- Four posts hang a drone's payload mount below its frame; 1,200 a year.
- Each stands between two flat plates, both 1.9 mm thick, whose facing sides are 26 mm apart. The posts' axes are at x = ±40, y = ±60 mm from the frame's centre.
- An M4 x 8 button-head screw comes through each plate, on the post's axis.
- On its way down the post passes a plastic cover, through a 10.1 mm hole.
- The payload weighs up to 4 kg and hangs nearer the front pair. In a full-thrust climb one post is pulled with about 40 N.
- Outdoors, in spray. The mount must hang square to the frame.

Forty newtons is little: over the ring of metal round an M4 thread it makes less than 1 MPa. Size therefore follows from the threads and the seat, and 6061 is strong enough.

I use round bar of 9.525 mm, a stock size, and leave its outside as it comes. It passes the cover's 10.1 mm hole with 0.3 mm a side, and leaves 2.8 mm of wall round the thread. The lathe only faces the bar to 26 mm, breaks the edges by 0.3 mm and taps both ends. Square end faces, and one length for all four posts, are what hang the mount true.

Through a 1.9 mm plate the screw reaches 6.1 mm into the post, so the threads are 8.5 mm deep. With the drill's run-out, some 4 mm of solid metal remains in the middle. The post is anodised against spray.

CAD program (build123d, mm):

```python
"""Payload post, upright on its own axis, with its lower end at z = 0."""

from math import acos, radians, sin, tan
from build123d import *

POST_D = 9.525
POST_L = 26


def outline(points):
    """A face from corners (x, y) or (x, y, radius)."""
    ends, edges = [], []
    for a, b, c in zip([points[-1], *points[:-1]], points, [*points[1:], points[0]]):
        corner, r = Vector(*b[:2]), b[2] if len(b) > 2 else 0
        u, v = (Vector(*a[:2]) - corner).normalized(), (Vector(*c[:2]) - corner).normalized()
        half = acos(max(-1, min(1, u.dot(v)))) / 2
        ends.append((corner + u * (r / tan(half)), corner + (u + v).normalized() * (r / sin(half) - r), corner + v * (r / tan(half))) if r else (corner,))
    for here, then in zip(ends, [*ends[1:], ends[0]]):
        if len(here) == 3:
            edges.append(Edge.make_three_point_arc(*here))
        if (then[0] - here[-1]).length > 1e-5:
            edges.append(Edge.make_line(here[-1], then[0]))
    face = Face(Wire(edges))
    return face if face.normal_at().Z > 0 else -face


def turned(profile, plane=Plane.XY):
    """A solid of revolution from corners (radius, height) about the plane's z."""
    return plane * Solid.revolve(Plane.XZ * outline(profile), 360, Axis.Z)


def rod(d, z0, z1, at=(0, 0), plane=Plane.XY):
    return plane * Solid.make_cylinder(d / 2, abs(z1 - z0), Plane((*at, min(z0, z1))))


def cut(*tools):
    add(list(tools), mode=Mode.SUBTRACT)


PITCH = {2.5: 0.45, 3: 0.5, 4: 0.7, 5: 0.8, 6: 1}
RUN_OUT = 2  # pitches of drilled hole under a thread


def drill_point(d):
    return d / 2 / tan(radians(59))


def drilled(d, depth, at, plane):
    return plane * Pos(*at) * turned([(0, 0), (0, -depth - drill_point(d)), (d / 2, -depth), (d / 2, 0)])


def tap(d, depth, places, plane, blind=True):
    """Tapped holes, into the piece against the plane's z."""
    cut(*[rod(d, 0, -depth, at, plane) for at in places])
    if blind:
        cut(*[drilled(d - PITCH[d], depth + RUN_OUT * PITCH[d], at, plane) for at in places])


def face_at(axis, at):
    """The plane that looks along an axis such as "-X"; its x is the next axis, and its y the one after, reversed for a "-" axis."""
    k, way = "XYZ".index(axis[1]), 1 if axis[0] == "+" else -1
    unit = lambda n: Vector([float(n % 3 == i) for i in range(3)])
    return Plane(unit(k) * at, unit(k + 1), unit(k) * way)


POST_THREAD = 8.5
d = POST_D
length = POST_L
thread = 4
depth = POST_THREAD

with BuildPart() as post:
    add(rod(d, 0, length))
    chamfer(post.edges().filter_by(GeomType.CIRCLE), 0.3)
    tap(thread, depth, [(0, 0)], face_at("+Z", length))
    tap(thread, depth, [(0, 0)], face_at("-Z", 0))

result = post.part
```
